This part carries a track sprocket on the output axle of a bought drive unit. 400 a year.

All distances run along the axle from the sprocket's inner face.

- Axle: spline ISO 14, 6 × 26 × 32. Its shoulder, 38 mm across, lies 34 mm inboard.
- Outboard: a collar bears on the part 30 mm out. An end bolt pulls collar and part against the shoulder. The spline stops 0.5 mm short of the collar.
- Sprocket: 12.7 mm thick, bore 50.3 mm, four 11 mm holes on an 82 mm circle. It is a wear part and comes off outward; nuts behind it couldn't be reached.
- A fixed plate stands 41 mm inboard.

Torque is 360 N m, with peaks of 480, in both directions. Mud and water get everywhere.

Torque that reverses all day wears a loose spline, so I use the whole 64 mm between shoulder and collar. Six flanks about 3 mm high at a mean radius of 14.5 mm then carry 480 N m at roughly 30 MPa. The end bolt clamps the hub itself, because the spline stops short.

The hub is turned from C45 bar in two set-ups, and the spline is broached with 0.03 mm of play in width. Both ends are 50 mm in diameter. The outer one centres the sprocket, and almost 9 mm of steel remains outside the spline's grooves.

A flange of 106 mm diameter and 12 mm thickness backs the sprocket. Its four holes are tapped M10, so the bolts come from outside and need no nuts. At peak torque they share 480 / 0.041 = 11.7 kN, which the clamped faces should carry by friction. Zinc protects the outside; the fits are masked.

The part in build123d (millimetres):

```python
"""Sprocket hub. z points outboard along the axle; z = 0 is the flange's inboard face, so the sprocket's inner face lies at z = 12."""

import math
from functools import cache
from build123d import *

SPROCKET_PCD, SPROCKET_PILOT, SPROCKET_FLANGE, SPROCKET_HUB_L, SPROCKET_BOSS = 82, 50, 12, 42, 22
SPLINES = 6
SPLINE_ROOT = 26
SPLINE_D = 32
SPLINE_W = 6
DOWN = (Align.CENTER, Align.CENTER, Align.MAX)


def polar(r, degrees, about=(0, 0)):
    return about[0] + r * math.cos(math.radians(degrees)), about[1] + r * math.sin(math.radians(degrees))


def outline(points, r=0, plane=Plane.XY):
    with BuildSketch(plane) as sketch:
        Polygon(*points, align=None)
        if r:
            fillet(sketch.vertices(), r)
    return sketch.sketch


def half_section(*points):
    """Radius and height of a turned piece, to be revolved about z."""
    return outline(points, plane=Plane.XZ)


def drill(d, depth, spots):
    with Locations(*spots):
        Cylinder(d / 2, depth, align=DOWN, mode=Mode.SUBTRACT)


SPROCKET_BOLTS = [polar(SPROCKET_PCD / 2, 45 + 90 * k) for k in range(4)]


def spline_teeth(play=0):
    """The outline of the spline's teeth, with their roots inside the core."""
    root, tip, w = SPLINE_ROOT / 2 - 2, SPLINE_D / 2 + 5 * play, (SPLINE_W + play) / 2
    return [polar(y, 360 * k / SPLINES + 90, polar(x, 360 * k / SPLINES)) for k in range(SPLINES) for x, y in ((root, -w), (tip, -w), (tip, w), (root, w))]


SPLINE_PLAY = 0.03


@cache
def make_sprocket_hub():
    pilot, end = SPROCKET_PILOT / 2, SPROCKET_HUB_L
    with BuildPart() as part:
        revolve(half_section(*hub_bore(SPLINE_ROOT, -SPROCKET_BOSS, end), (pilot - 1, -SPROCKET_BOSS), (pilot, 1 - SPROCKET_BOSS), (pilot, 0), (52.5, 0), (53, 0.5), (53, SPROCKET_FLANGE), (pilot, SPROCKET_FLANGE), (pilot, end - 1), (pilot - 1, end)), Axis.Z)
        extrude(outline(spline_teeth(SPLINE_PLAY)), end, both=True, mode=Mode.SUBTRACT)
        drill(10, SPROCKET_FLANGE, [(*p, SPROCKET_FLANGE) for p in SPROCKET_BOLTS])
    return part.part


def hub_bore(bore, z0, z1):
    r = bore / 2 + 0.01
    return (r + 0.5, z1), (r, z1 - 0.5), (r, z0 + 0.5), (r + 0.5, z0)


result = make_sprocket_hub()
```
